A dispenser's dose is set by sliding a stop along the pump's sleeve and clamping it at one of 46 steps. The track fixes these steps. In mm: reach from the pump's axis, height from the bottle's rim.
- Sleeve, of PP: flat inner wall at reach 16.5; ledge at height 55.9; four Ø2 pegs, 3.7 off centre, heights 58 and 137, staked at reach 14.6.
- Stop: 9.8 wide, from 4.8 below to 9.5 above its mark, which moves from 65 to 121.8 in steps of 1.263. Four pointed teeth, 0.75 high, with tips at reach 15.45.
- A blade on the stop, 2 wide, leads outward to a Ø4.5 stud, made in one with it.
- The stop's spring slides on the track at reach 14.6, from 5.3 to 6.9 off centre.
- A Ø28 ring passes inside.
- The stop presses down with 60 N.
- Steam at 121 °C.
- 20,000 a year.

The teeth must keep their shape under a clamped stop through repeated steaming. The track is therefore moulded in PP with 30% glass, which is stiffer and creeps less than plain PP.

Its V-grooves are 0.75 mm deep at 1.263 mm pitch, which is one step. Their sloping flanks draw the stop onto the nearest step as it is clamped. With the slot taken off, 60 N on four teeth gives 60 / (4 × 7.6 × 0.75) = 2.6 MPa. The toothed band is 10.2 mm wide, which leaves a smooth land of 1.9 mm on each side for the spring.

The 2.2 mm slot is open at the top. The stop's stud is too thick to pass through it, so the stop slides in from that end.

The upper peg holes are slots, because the PP sleeve grows more in steam: about 79 mm × 0.0001 per K × 100 K = 0.8 mm.

CAD program (FreeCAD, mm):

```python
"""Track. Its teeth lie between two smooth lands, on which the stop's spring rides."""

import math
import FreeCAD as App
import Part
from FreeCAD import Vector

WALL = 2
PLAY = 0.2
BORE = 14.2
PER_ML = 1000 / (math.pi * BORE ** 2 / 4)
STEP_ML = 0.2
MARK_MOST = 65
KEY_DOWN = 6.5
FLAT_AT = 18.5
OVERTRAVEL = 0.1  # past the first and the last tooth
SLOT_LOW = MARK_MOST - KEY_DOWN - OVERTRAVEL
TRACK_W, TRACK_SLOT, TRACK_FACE, TRACK_LOW, TRACK_TOP = 14, 2.2, 14.6, 55.9, 141
TOOTH = 0.75
TOOTH_PITCH = STEP_ML * PER_ML
CREST = 14.7
STOP_W = 9.8
STOP_DOWN = 4.8
LEAF_SEAT = 13.2
TRACK_PEG_D = 2
TRACK_PEGS = [(x, h) for h in (58, 137) for x in (-3.7, 3.7)]


def teeth(first, count, width):
    """A row of pointed teeth: as the stop is clamped, their flanks draw it onto the nearest step."""
    edge = [(CREST + TOOTH * (k % 2), first + (k - 1) * TOOTH_PITCH / 2) for k in range(2 * count + 1)]
    corners = edge + [(LEAF_SEAT, edge[-1][1]), (LEAF_SEAT, edge[0][1]), edge[0]]
    outline = Part.makePolygon([Vector(-width / 2, -reach, height) for reach, height in corners])
    return Part.Face(outline).extrude(Vector(width, 0, 0))


def peg_slot(x, h, length, radius, y, depth):
    """An upright slot through the track, length between the centres of its ends."""
    low, high = h - length / 2, h + length / 2
    right_low, right_high = Vector(x + radius, y, low), Vector(x + radius, y, high)
    left_low, left_high = Vector(x - radius, y, low), Vector(x - radius, y, high)
    outline = Part.Wire([
        Part.LineSegment(right_low, right_high).toShape(),
        Part.Arc(right_high, Vector(x, y, high + radius), left_high).toShape(),
        Part.LineSegment(left_high, left_low).toShape(),
        Part.Arc(left_low, Vector(x, y, low - radius), right_low).toShape(),
    ])
    return Part.Face(outline).extrude(Vector(0, depth, 0))


back = FLAT_AT - WALL
depth = back - TRACK_FACE
peg_r = (TRACK_PEG_D + PLAY) / 2

track = Part.makeBox(TRACK_W, depth, TRACK_TOP - TRACK_LOW, Vector(-TRACK_W / 2, -back, TRACK_LOW))
cuts = [Part.makeBox(TRACK_SLOT, depth + 2, TRACK_TOP, Vector(-TRACK_SLOT / 2, -back - 1, SLOT_LOW + 3))]
for x, h in TRACK_PEGS[:2]:
    cuts.append(Part.makeCylinder(peg_r, depth + 2, Vector(x, -back - 1, h), Vector(0, 1, 0)))
for x, h in TRACK_PEGS[2:]:  # the sleeve grows more than the track in steam
    cuts.append(peg_slot(x, h, 1.6, peg_r, -back - 1, depth + 2))
for tool in cuts:
    track = track.cut(tool)

row = teeth(MARK_MOST - 4 * TOOTH_PITCH, 58, STOP_W + 2 * PLAY)
above = Part.makeBox(TRACK_W, back, TRACK_TOP, Vector(-TRACK_W / 2, -back, MARK_MOST - STOP_DOWN - PLAY))
track = track.cut(row.common(above))

result = track.removeSplitter()
Part.show(result)
```
